A robot gripper lifts laboratory plates by their long sides, between two steel fingers. Each finger needs a gripping face that keeps the plate from slipping, even in a power cut.

- Finger: a flat, upright face 46 mm wide and 14 mm high, with 2 mm corner radii. Its lower edge is z = 0.
- The bare steel faces are 106 mm apart when open, and each moves in by 11 mm at most.
- Plate: polypropylene, up to 250 g. It is gripped on its upright walls, 82 mm apart, which reach up to z = 10.8. Its foot, 85.48 mm wide, stays below the finger.
- Grip: up to 17.5 N from the motor, and 6 N from a spring at each finger without power.
- Wiped with 70% ethanol, at 15 to 35 °C.
- Two per machine, 400 a year.

Without power, two faces pressed on with 6 N must hold 2.45 N, so they need a friction coefficient of 2.45/(2 x 6) = 0.2. Smooth steel on polypropylene is doubtful there, while rubber normally gives well over that. EPDM also stands the ethanol.

The thickness has to make up the fingers' reach. Fully closed, the bare steel faces are still 106 - 22 = 84 mm apart and wouldn't touch the 82 mm plate. Pads of 3 mm bring this to 78 mm, so each finger meets the plate with 2 mm of travel in hand for the spring to press. Open, they leave 100 mm, or 7 mm on each side of the plate's foot.

The pad covers the finger's whole face, 46 x 14 mm with 2 mm corners. This gives the most area for the glue and leaves no bare steel to meet the plate. A flat piece like this is cut from sheet, and 400 a year don't justify a mould.

The part in FreeCAD (millimetres):

```python
"""Finger pad."""

import FreeCAD as App
import Part
from FreeCAD import Vector

JAW_BAR = (46, 14)
PAD_T = 3

pad = Part.makeBox(JAW_BAR[0], PAD_T, JAW_BAR[1], Vector(-JAW_BAR[0] / 2, -PAD_T, 0))

# the four corner edges that run through the thickness
corners = [e for e in pad.Edges if e.BoundBox.YLength > PAD_T / 2]
pad = pad.makeFillet(2, corners)

result = pad
Part.show(result)
```
